We need the lower half of a lift assist's handle head. Datum: the shaft's axis and the parting plane, where the upper half's rim is a 60 mm radius arc with a flat nose 78 mm ahead and 91 mm wide. It sits on the 19.05 mm shaft with a 5 mm cross pin 11.5 mm below the plane. M4 screws go up into the upper half at (−47, ±20) and (45, ±44). A circuit board lies 22 mm above the plane on four M3 screws, 52 mm apart each way. An M8x1 position sensor stands upright 25 mm behind the axis. An M8x1 light sensor, 50 mm ahead and 6 mm down, leans 10° so that its beam slants in toward the hand. Underneath, a sliding grip with a 68 mm head rests 27 mm below the plane and must stop after rising 6 mm. Workshop knocks; 500 a year.

An open bowl with posts draws straight off a core, so gravity die casting in A356 suits it. It gives tougher walls than plastic, and 500 a year justifies a metal mould but not pressure die casting.

The grip sets the floor: its underside lies 21 mm below the parting plane, which stops the grip after exactly 6 mm. The floor is 4 mm thick. A 70 mm recess round the stop lets the grip's head in with 1 mm to spare all round.

The hub tapers from 32 to 30 mm and rises 21 mm from the floor, so the 19.08 mm bore holds the shaft over 25 mm. Two 7 mm ways through the outer wall let the cross pin be driven in and out.

Four posts carry the board. They taper from 9.4 to 6.8 mm to leave the mould, and are tapped M3. Local thickening gives the leaning sensor its thread. Bore, pin hole and threads are machined after casting.

CAD program (build123d, mm):

```python
"""Lower shell. The origin is on the shaft's axis, 100 above the parting plane, which is thus at z = -100; z points up and x ahead, to the nose."""

from math import acos, atan2, cos, degrees, hypot, radians, sin
from build123d import *

X, Y, Z = Vector(1, 0, 0), Vector(0, 1, 0), Vector(0, 0, 1)
UP, DOWN = (Align.CENTER, Align.CENTER, Align.MIN), (Align.CENTER, Align.CENTER, Align.MAX)
SIDES = (-1, 1)


def four(x, y):
    """The corners of a rectangle about the origin."""
    return [(i * x, j * y) for i in SIDES for j in SIDES]


def polar(radius, angle):
    return radius * cos(radians(angle)), radius * sin(radians(angle))


G14, G12 = 13.16, 20.96  # pipe threads G1/4 and G1/2
PITCH = {3: 0.5, 4: 0.7, 5: 0.8, 6: 1, 8: 1.25, 10: 1.5, 12: 1.75, 16: 2, G14: 1.337, G12: 1.814}
CLEAR = {3: 3.4, 4: 4.5, 5: 5.5, 6: 6.6, 8: 9, 10: 11, 12: 13}
STEM_D = 19.05
SHELL_WALL = 3.5
SHELL_SPLIT = -100
LOWER_SHELL = [(SHELL_SPLIT, 60, 78, 45.5), (-109, 59, 77, 44.5), (-128, 39, 42, 21)]
SHELL_SCREWS, SHELL_SCREW_Z = [(-47, -20), (-47, 20), (45, -44), (45, 44)], -107
HUB_FLOOR, HUB_TOP, HUB_PIN_Z, HEAD_HUB_D, RECESS_D, CROSS_PIN, PIN_WAY_D = -117, -96, -111.5, 32, 70, 5, 7
HANDLE_BOARD_Z = -78
HANDLE_POSTS = four(26, 26)
POT_X, EYE_AT, EYE_THREAD, EYE_TILT = -25, (50, 0, -106), 20, 10  # halfway down the grip the beam passes 12 outside its surface, through any finger there
GRIP_TRAVEL = 6
GRIP_Z = (-127, -278)
RECESS_Z = GRIP_Z[0] + GRIP_TRAVEL


def at(x, y, z, way=Z, across=None):
    """A place whose z axis points that way."""
    way = Vector(way)
    return Location(Plane((x, y, z), across or (Y if abs(way.X) > 0.99 else X - way * way.X), way))


def drill(places, d, depth):
    with Locations(*places):
        Cylinder(d / 2, abs(depth), align=DOWN if depth > 0 else UP, mode=Mode.SUBTRACT)


def tap(places, d, depth):
    """Blind threads, drilled three pitches deeper."""
    drill(places, round(d - PITCH[d] + 0.01, 1), depth + 3 * PITCH[d])
    drill(places, d, depth)


def on_z(z, spots=((0, 0),), way=Z, about=(0, 0)):
    return [at(about[0] + x, about[1] + y, z, way) for x, y in spots]


def on_y(y, spots=((0, 0),), way=-Y):
    return [at(x, y, z, way) for x, z in spots]


def head_plan(z, radius, nose, half, wall=0):
    """The head seen from above: round behind, with a flat nose for the display."""
    radius, nose, half = radius - wall, nose - wall, half - 0.8 * wall
    tangent = polar(radius, degrees(atan2(half, nose) + acos(radius / hypot(nose, half))))
    with BuildSketch(Plane.XY.offset(z)) as plan:
        with BuildLine():
            Polyline((tangent[0], -tangent[1]), (nose, -half), (nose, half), tangent)
            ThreePointArc(tangent, (-radius, 0), (tangent[0], -tangent[1]))
        make_face()
        fillet(plan.vertices().group_by(Axis.X)[-1], 12 - wall)
    return plan.sketch


def head_body(rows, wall=0):
    with BuildPart() as body:
        loft([head_plan(*row, wall) for row in rows], ruled=True)
    return body.part


PIN_WAYS = [at(0, j * LOWER_SHELL[0][1], HUB_PIN_Z, j * Y) for j in SIDES]  # the hub's pin is driven in and out through these
EYE_PLACE = Pos(*EYE_AT) * Rot(0, EYE_TILT, 0)


def lower_shell_casting():
    with BuildPart() as shell:
        add(head_body(LOWER_SHELL))
        with BuildPart(mode=Mode.SUBTRACT):
            add(head_body([LOWER_SHELL[0], (-107, *LOWER_SHELL[1][1:]), (HUB_FLOOR, 48, 58, 32)], SHELL_WALL))
            with Locations(*on_z(SHELL_SPLIT, SHELL_SCREWS)):
                Cone(8, 7, 20, align=DOWN, mode=Mode.SUBTRACT)
            with Locations(EYE_PLACE):
                Cone(11, 6.5, EYE_THREAD, align=DOWN, mode=Mode.SUBTRACT)
        with Locations((0, 0, HUB_FLOOR)):
            Cone(HEAD_HUB_D / 2, HEAD_HUB_D / 2 - 1, HUB_TOP - HUB_FLOOR, align=UP)
        with Locations(*on_z(HUB_FLOOR, HANDLE_POSTS)):
            Cone(4.7, 3.4, HANDLE_BOARD_Z - HUB_FLOOR, align=UP)
        with Locations((0, 0, RECESS_Z)):  # the grip's flange slides in here
            Cone(RECESS_D / 2 + 0.4, RECESS_D / 2, 10, align=DOWN, mode=Mode.SUBTRACT)
    return shell.part


with BuildPart() as shell:
    add(lower_shell_casting())
    drill(on_z(HUB_TOP), STEM_D + 0.03, HUB_TOP - RECESS_Z)
    drill(on_y(-HEAD_HUB_D / 2, [(0, HUB_PIN_Z)]), CROSS_PIN, HEAD_HUB_D)
    drill(PIN_WAYS, PIN_WAY_D, 22)
    drill(on_z(SHELL_SPLIT, SHELL_SCREWS), CLEAR[4], 10)
    drill(on_z(SHELL_SCREW_Z, SHELL_SCREWS), 8, 20)
    drill([at(POT_X, 0, HUB_FLOOR), EYE_PLACE], 8, EYE_THREAD + 4)
    tap(on_z(HANDLE_BOARD_Z, HANDLE_POSTS), 3, 8)

result = shell.part
```
